This part holds a hobby servo and guides two gripper carriages that slide apart along X. Datum: shaft axis, heights from the servo's base, Y to the back, in mm.

- Servo: case 40.2 along Y × 20.1, centred at Y −10; flange 53.6 long, top at 29.2, holes 49 × 10; boss 13 across, top at 38.7. Its lead, three 1.4 cores side by side, leaves the back at 4.5 and needs a clip.
- Carriages: pins run from 22.5 to 51.8 each side. Running face at 40, tongue 13.6 wide and 1.4 deep, skirts 31.2 apart. A neck 5.1 wide ends 2.55 outboard of the pin and must stop there when open.
- Keeper under each carriage: 18 wide, from 34.8 down to 31.6, reaching 11.5 inboard of the pin. Its screws' heads, 5.6 across, hang down to 29.2.
- Wrist bracket behind: four M3 on a 14 circle round an 8 hole, centred at 19; screws enter 5.

Each jaw tip, at height 97, may be pushed outward with 50 N. The servo reaches 54 °C. 50 a year, without tooling.

Fifty a year without tooling means printing, and 54 °C rules out PLA, so it is PETG. I print it with deck and rail on the bed: the running face comes flat, and the rail bends along its layers. The groove's floor then hangs 4.25 mm out on each side of the slot, so it needs support; the tongue clears it by 0.8 mm, so it may come out rough.

The rail is 30 wide and 5 thick. Its 14 mm groove gives the tongue 0.2 mm a side, and the 5.5 mm slot does the same for the neck. The slot ends 54.3 mm from the shaft, which is the open stop. The thickness leaves the keeper 0.2 mm.

A push on the tips bends both arms. Four 4 mm webs run out to 48 mm, and a saddle round the servo ties the two sides together. The arms are weakest beyond the webs.

When shut, the keepers reach to 11 mm from the shaft, so the cheeks have windows for them. The back wall is 5.5 mm thick, for 5 mm inserts, with a 7.8 mm spigot to centre the bracket. The servo enters from below into a 41.3 × 20.7 mm seat.

The model, in FreeCAD:

```python
"""Frame."""

import math

import FreeCAD as App
import Part
from FreeCAD import Vector

SLIDE_PLAY = 0.2  # a side, and under the rail
SNUG_PLAY = 0.1  # a side, where pieces are pushed together
SEAT_PLAY = 0.3  # a side
RUN_CLEAR = 0.6  # between pieces that pass each other
LEAD_IN = 0.5
EDGE_BREAK = 0.4
MOUTH = 0.3  # chamfer of a screw's hole
M3_PILOT = 2.55  # the screw forms its own thread
INSERT_D = 4
SERVO_Y = -10  # middle of the case
FLANGE_T = 2.4
FLANGE_Z = 26.8
SERVO_HOLES_X, SERVO_HOLES_Y = 10, 49
BOSS_D = 13
GROMMET_Z = 4.5
RAIL_L, RAIL_W, RAIL_T, RAIL_TOP = 120, 30, 5, 40
RAIL_CORNER, RAIL_EDGE = 1.5, 0.6
GROOVE_W, GROOVE_DEPTH, SLOT_W = 14, 2.2, 5.5
DECK_W, DECK_T, DECK_FRONT = 30, 3, -37
DECK_EDGE = 1
WALL = 2
CHEEK_FOOT = 13.5
WEB_T, WEB_REACH = 4, 48
SEAT_L, SEAT_W = 41.3, 20.7  # takes any standard-size servo, to 40.7 x 20.1
LINING_FRONT = -20  # behind this the cheeks reach in to the servo's seat
POST_W, POST_PILOT_DEPTH = 7.6, 7.8
NOTCH_W = 3.5
WINDOW_SILL_W = 10  # the keepers pass through the cheeks when shut
BACK_IN, BACK_OUT, BACK_FOOT = 18.5, 24, 8  # the wall that ties the cheeks
MOUNT_Z, MOUNT_PCD = 19, 14  # standard servo bracket: four M3 on 14 round an 8 mm hole
SPIGOT_D, SPIGOT_H = 7.8, 1.5
CLIP_L, CLIP_FOOT = 6, 1.4  # grips the lead
CRANK_R = 22  # from the shaft to the pins of the servo's crank; a link joins each to a carriage pin
LINK_L = 37
OPEN_ANGLE = 38  # the keepers' necks reach the slots' ends
KEEPER_W = 18
KEEPER_T = 3.2
CORE_D = 1.4


def pin_x(angle):
    """Distance of a carriage pin from the shaft at a crank angle."""
    a = math.radians(angle)
    return CRANK_R * math.cos(a) + math.sqrt(LINK_L**2 - (CRANK_R * math.sin(a)) ** 2)


RAIL_FOOT = RAIL_TOP - RAIL_T
DECK_FOOT = RAIL_TOP - DECK_T
FLANGE_TOP = FLANGE_Z + FLANGE_T
FRONT_HOLES_Y = SERVO_Y - SERVO_HOLES_Y / 2
REAR_HOLES_Y = SERVO_Y + SERVO_HOLES_Y / 2
CLIP_Y = (BACK_IN + BACK_OUT) / 2
NECK_W = SLOT_W - 2 * SLIDE_PLAY
KEEPER_TOP = RAIL_FOOT - SLIDE_PLAY
KEEPER_FOOT = KEEPER_TOP - KEEPER_T
REAR_HOLES = [(side * SERVO_HOLES_X / 2, REAR_HOLES_Y) for side in (1, -1)]
MOUNT_HOLES = [
    Vector(MOUNT_PCD / 2 * x, BACK_OUT, MOUNT_Z + MOUNT_PCD / 2 * z)
    for x, z in ((1, 0), (0, 1), (-1, 0), (0, -1))
]


def prism_x(profile, x1, x2):
    """Prism from x1 to x2 on a profile of (y, z) points."""
    points = [Vector(x1, y, z) for y, z in profile]
    return Part.Face(Part.makePolygon(points + points[:1])).extrude(Vector(x2 - x1, 0, 0))


def prism_y(profile, y1, y2):
    """Prism from y1 to y2 on a profile of (x, z) points."""
    points = [Vector(x, y1, z) for x, z in profile]
    return Part.Face(Part.makePolygon(points + points[:1])).extrude(Vector(0, y2 - y1, 0))


def open_slot(root, centre, width, height):
    """Upright slot, square at its root and round about the centre at its end."""
    ahead = (centre - root).normalize() * (width / 2)
    aside = Vector(-ahead.y, ahead.x, 0)
    sides = Part.makePolygon([centre + aside, root + aside, root - aside, centre - aside])
    end = Part.Arc(centre - aside, centre + ahead, centre + aside).toShape()
    return Part.Face(Part.Wire(sides.Edges + [end])).extrude(Vector(0, 0, height))


def mouthed_hole(radius, mouth, depth, place, direction):
    """Hole with a 45 degree chamfer at its mouth."""
    bore = Part.makeCylinder(radius, depth, place, direction)
    return bore.fuse(Part.makeCone(radius + mouth, radius, mouth, place, direction))


half_deck, half_rail, half_seat = DECK_W / 2, RAIL_W / 2, SEAT_W / 2
seat_front = SERVO_Y - SEAT_L / 2
UP = Vector(0, 0, 1)

# Channel over the servo: deck and two cheeks
inside = half_deck - WALL
channel = prism_y([
    (half_deck, CHEEK_FOOT), (half_deck, RAIL_TOP - DECK_EDGE), (half_deck - DECK_EDGE, RAIL_TOP),
    (-half_deck + DECK_EDGE, RAIL_TOP), (-half_deck, RAIL_TOP - DECK_EDGE), (-half_deck, CHEEK_FOOT),
    (-inside, CHEEK_FOOT), (-inside, DECK_FOOT), (inside, DECK_FOOT), (inside, CHEEK_FOOT),
], half_rail, DECK_FRONT)
front_edge = [
    e for e in channel.Edges
    if abs(e.CenterOfMass.y - DECK_FRONT) < 0.01 and abs(e.CenterOfMass.z - RAIL_TOP) < 0.01
]
channel = channel.makeChamfer(RAIL_EDGE, front_edge)

# Rail arms; their broken edge leaves a seam beside the deck
arms = Part.makeBox(RAIL_L, RAIL_W, RAIL_T, Vector(-RAIL_L / 2, -half_rail, RAIL_FOOT))
arms = arms.makeFillet(RAIL_CORNER, [e for e in arms.Edges if e.BoundBox.ZLength > RAIL_T / 2])
arms = arms.makeChamfer(RAIL_EDGE, [e for e in arms.Edges if e.BoundBox.ZLength < 0.01])
for x in (-half_deck, half_deck):
    arms = arms.cut(prism_y(
        [(x - EDGE_BREAK, RAIL_TOP), (x, RAIL_TOP - EDGE_BREAK), (x + EDGE_BREAK, RAIL_TOP)],
        -half_rail, half_rail))

# Four sloping webs, flush with the rail's edges
webs = []
for side in (1, -1):
    for end in (1, -1):
        webs.append(prism_y([
            (side * half_deck, CHEEK_FOOT), (side * WEB_REACH, RAIL_FOOT),
            (side * WEB_REACH, RAIL_FOOT + RAIL_EDGE), (side * half_deck, RAIL_FOOT + RAIL_EDGE),
        ], end * half_rail, end * (half_rail - WEB_T)))

# Saddle round the servo, and a back wall: they carry the jaws' moment from web to web
roof = RAIL_TOP - DECK_EDGE
saddle = prism_x([
    (seat_front - WALL, DECK_FOOT), (seat_front - WALL, FLANGE_TOP), (seat_front, FLANGE_TOP), (LINING_FRONT, CHEEK_FOOT),
    (BACK_IN, CHEEK_FOOT), (BACK_IN, BACK_FOOT), (BACK_OUT, BACK_FOOT), (BACK_OUT, roof - BACK_OUT + half_rail),
    (half_rail, roof), (half_rail, DECK_FOOT),
], -half_deck, half_deck)

# Two posts down to the servo's front flange
post_front = DECK_FRONT + LEAD_IN
posts = [
    Part.makeBox(POST_W, seat_front - post_front, DECK_FOOT - FLANGE_TOP,
                 Vector(side * SERVO_HOLES_X / 2 - POST_W / 2, post_front, FLANGE_TOP))
    for side in (-1, 1)
]

frame = channel.fuse(arms).removeSplitter()
frame = frame.multiFuse(webs).removeSplitter()
frame = frame.fuse(saddle).removeSplitter()
frame = frame.multiFuse(posts).removeSplitter()

# Servo seat: the way in for its flanges, room for their ribs, and the pocket for its top
rib = (SERVO_HOLES_X - POST_W) / 2
rib_top = FLANGE_TOP + FLANGE_T + SEAT_PLAY
frame = frame.cut(prism_y([
    (-half_seat - LEAD_IN, CHEEK_FOOT), (half_seat + LEAD_IN, CHEEK_FOOT), (half_seat, CHEEK_FOOT + LEAD_IN),
    (half_seat, FLANGE_TOP), (rib, FLANGE_TOP), (rib, rib_top), (-rib, rib_top), (-rib, FLANGE_TOP),
    (-half_seat, FLANGE_TOP), (-half_seat, CHEEK_FOOT + LEAD_IN),
], BACK_IN, DECK_FRONT))
seat_back = SERVO_Y + SEAT_L / 2
frame = frame.cut(prism_x([
    (seat_front - LEAD_IN, FLANGE_TOP), (seat_back + LEAD_IN, FLANGE_TOP), (seat_back, FLANGE_TOP + LEAD_IN),
    (seat_back, DECK_FOOT), (seat_front, DECK_FOOT), (seat_front, FLANGE_TOP + LEAD_IN),
], -half_seat, half_seat)).removeSplitter()

# Groove in each arm, which guides the carriage's tongue
flank = GROOVE_W / 2
groove = [
    (-flank, RAIL_TOP - GROOVE_DEPTH), (flank, RAIL_TOP - GROOVE_DEPTH), (flank, RAIL_TOP - EDGE_BREAK),
    (flank + EDGE_BREAK, RAIL_TOP), (-flank - EDGE_BREAK, RAIL_TOP), (-flank, RAIL_TOP - EDGE_BREAK),
]
for side in (1, -1):
    frame = frame.cut(prism_x(groove, side * half_seat, side * RAIL_L / 2))

# Slot for the keeper's neck; its outer end is the open stop
slot_out = pin_x(OPEN_ANGLE) + NECK_W / 2
for side in (1, -1):
    frame = frame.cut(open_slot(
        Vector(side * half_seat, 0, RAIL_FOOT), Vector(side * (slot_out - SLOT_W / 2), 0, RAIL_FOOT), SLOT_W, RAIL_T))

# Windows for the keepers and their screws' heads
jamb, sill, knee = KEEPER_W / 2 + RUN_CLEAR, WINDOW_SILL_W / 2, KEEPER_FOOT - RUN_CLEAR
window = [
    (-sill, knee - jamb + sill), (sill, knee - jamb + sill), (jamb, knee),
    (jamb, RAIL_FOOT), (-jamb, RAIL_FOOT), (-jamb, knee),
]
for side in (1, -1):
    frame = frame.cut(prism_x(window, side * half_seat, side * half_deck))

# Open notches for the front servo screws
for side in (-1, 1):
    x = side * SERVO_HOLES_X / 2
    frame = frame.cut(open_slot(
        Vector(x, DECK_FRONT, FLANGE_TOP), Vector(x, FRONT_HOLES_Y, FLANGE_TOP), NOTCH_W, RAIL_TOP - FLANGE_TOP))

# Bore that centres the servo's boss, and pilots for its rear screws
frame = frame.cut(mouthed_hole(BOSS_D / 2 + SEAT_PLAY, LEAD_IN, DECK_T, Vector(0, 0, DECK_FOOT), UP))
for x, y in REAR_HOLES:
    frame = frame.cut(mouthed_hole(M3_PILOT / 2, MOUTH, POST_PILOT_DEPTH, Vector(x, y, FLANGE_TOP), UP))

# Wrist flange on the back wall, for a standard servo bracket: a spigot and four M3 inserts
spigot = Part.makeCylinder(SPIGOT_D / 2, SPIGOT_H, Vector(0, BACK_OUT, MOUNT_Z), Vector(0, 1, 0))
spigot_rim = [e for e in spigot.Edges if abs(e.CenterOfMass.y - BACK_OUT - SPIGOT_H) < 0.01]
frame = frame.fuse(spigot.makeChamfer(EDGE_BREAK, spigot_rim))
for place in MOUNT_HOLES:
    frame = frame.cut(mouthed_hole(INSERT_D / 2, MOUTH, BACK_OUT - BACK_IN, place, Vector(0, -1, 0)))

# Clip under the back wall: the lead is pushed up into its slit on edge
slit, slit_top = CORE_D / 2, GROMMET_Z + 1.5 * CORE_D + SNUG_PLAY
clip = prism_x([
    (BACK_IN, CLIP_FOOT), (BACK_IN, BACK_FOOT), (BACK_OUT, BACK_FOOT), (BACK_OUT, CLIP_FOOT),
    (CLIP_Y + slit + LEAD_IN, CLIP_FOOT), (CLIP_Y + slit, CLIP_FOOT + LEAD_IN), (CLIP_Y + slit, slit_top),
    (CLIP_Y - slit, slit_top), (CLIP_Y - slit, CLIP_FOOT + LEAD_IN), (CLIP_Y - slit - LEAD_IN, CLIP_FOOT),
], half_deck - CLIP_L, half_deck)
frame = frame.fuse(clip)

result = frame.removeSplitter()
Part.show(result)
```
